This cross-piece lets a patient-lifting carriage ride on two springs. Take its centre as datum, x across and y backward.

It spans two upright side arms whose inner faces lie at x = ±163. Each arm is 15 mm thick and has two 9 mm holes at y = ±11, at the cross-piece's mid-height. At x = ±58 a 12 mm vertical rod slides through, in a flanged plain bush of 14 mm outside diameter and 12 mm length, put in from above. Round each rod, from below, a coil spring of 43 mm outside diameter pushes up, inside a guard tube of 50 mm that the cross-piece must hold.

The column of the lift, 41 mm in diameter, passes up and down through the centre. Worst load is 750 N upward at each spring. Indoor, dry. One per machine, 100 a year.

The bushes, guard tubes and column all have to line up, so I mill one bar of 6061-T6, 326 × 60 × 24 mm.

A 44 mm centre hole clears the column by 1.5 mm all round. From below, two seats of 50.2 mm, 12 deep, take the guard tubes, which are glued in, and the springs push on the seats' floors. The remaining 12 mm above is bored to 14 H7 for the bushes, whose flanges lie on top.

Bending between the springs is 750 N × 105 mm = 79 N m. The weakest section lies through a spring seat, with a modulus of about 1,380 mm³: 57 MPa, under a quarter of yield. At the centre hole it is 51 MPa.

Moment falls toward the arms, so the plan tapers to 40 mm and a 42 × 30 window lightens each side. Each end has two M8 threads, 22 deep, for screws through the arms.

The part in CadQuery (millimetres):

```python
"""Float shelf."""

import cadquery as cq

PITCH = {3: 0.5, 4: 0.7, 5: 0.8, 6: 1, 8: 1.25, 10: 1.5, 12: 1.75, 16: 1.5}  # by thread size; M16 is fine, the rest are coarse
WIDTH_TRAVEL = 30
FLOAT_X = 58
SHELF_W = 60
SHELF_END = 40
SHELF_H = 24
SHELF_HOLE = 44
SHELF_SCREWS = (-11, 11)
FLOAT_ROD_D = 12
SPRING_TUBE_D = 50
HIP_X = 208
ARM_T = 15
ARM_X = HIP_X - WIDTH_TRAVEL - ARM_T / 2


def tapped(m, depth):
    """The cutter for a blind tapped hole that runs along -X from the origin."""
    core, deep = (m - PITCH[m]) / 2, depth + 2.5 * PITCH[m]
    return (
        cq.Workplane("XY")
        .polyline([(0, 0), (0, m / 2), (-depth, m / 2), (-depth, core), (-deep, core), (-deep - 0.6 * core, 0)])
        .close()
        .revolve(360, (0, 0, 0), (1, 0, 0))
    )


SHELF_HALF = ARM_X - ARM_T / 2

waist = FLOAT_X + SPRING_TUBE_D / 2
floats = [(-FLOAT_X, 0), (FLOAT_X, 0)]

shelf = (
    cq.Workplane("XY", origin=(0, 0, -SHELF_H / 2))
    .polyline([
        (waist, -SHELF_W / 2),
        (SHELF_HALF, -SHELF_END / 2),
        (SHELF_HALF, SHELF_END / 2),
        (waist, SHELF_W / 2),
        (-waist, SHELF_W / 2),
        (-SHELF_HALF, SHELF_END / 2),
        (-SHELF_HALF, -SHELF_END / 2),
        (-waist, -SHELF_W / 2),
    ])
    .close()
    .extrude(SHELF_H)
)
shelf = shelf.edges("|Z except (>X or <X)").fillet(40)
shelf = shelf.edges("|Z and (>X or <X)").fillet(1)

windows = (
    cq.Workplane("XY", origin=(0, 0, -SHELF_H / 2))
    .pushPoints([(-waist - 27, 0), (waist + 27, 0)])
    .rect(42, 30)
    .extrude(SHELF_H)
    .edges("|Z")
    .fillet(9)
)
shelf = shelf.cut(windows)

shelf = shelf.faces(">Z").workplane(origin=(0, 0, 0)).hole(SHELF_HOLE)
shelf = (
    shelf.faces("<Z")
    .workplane(origin=(0, 0, 0))
    .pushPoints(floats)
    .hole(SPRING_TUBE_D + 0.2, SHELF_H / 2)
)
shelf = (
    shelf.faces(">Z")
    .workplane(origin=(0, 0, 0))
    .pushPoints(floats)
    .cskHole(FLOAT_ROD_D + 2, FLOAT_ROD_D + 2.8, 90, SHELF_H / 2)  # H7, for the bushes
)

for y in SHELF_SCREWS:
    screw = tapped(8, 22).translate((SHELF_HALF, y, 0))
    shelf = shelf.cut(screw).cut(screw.mirror("YZ"))

result = shelf
```
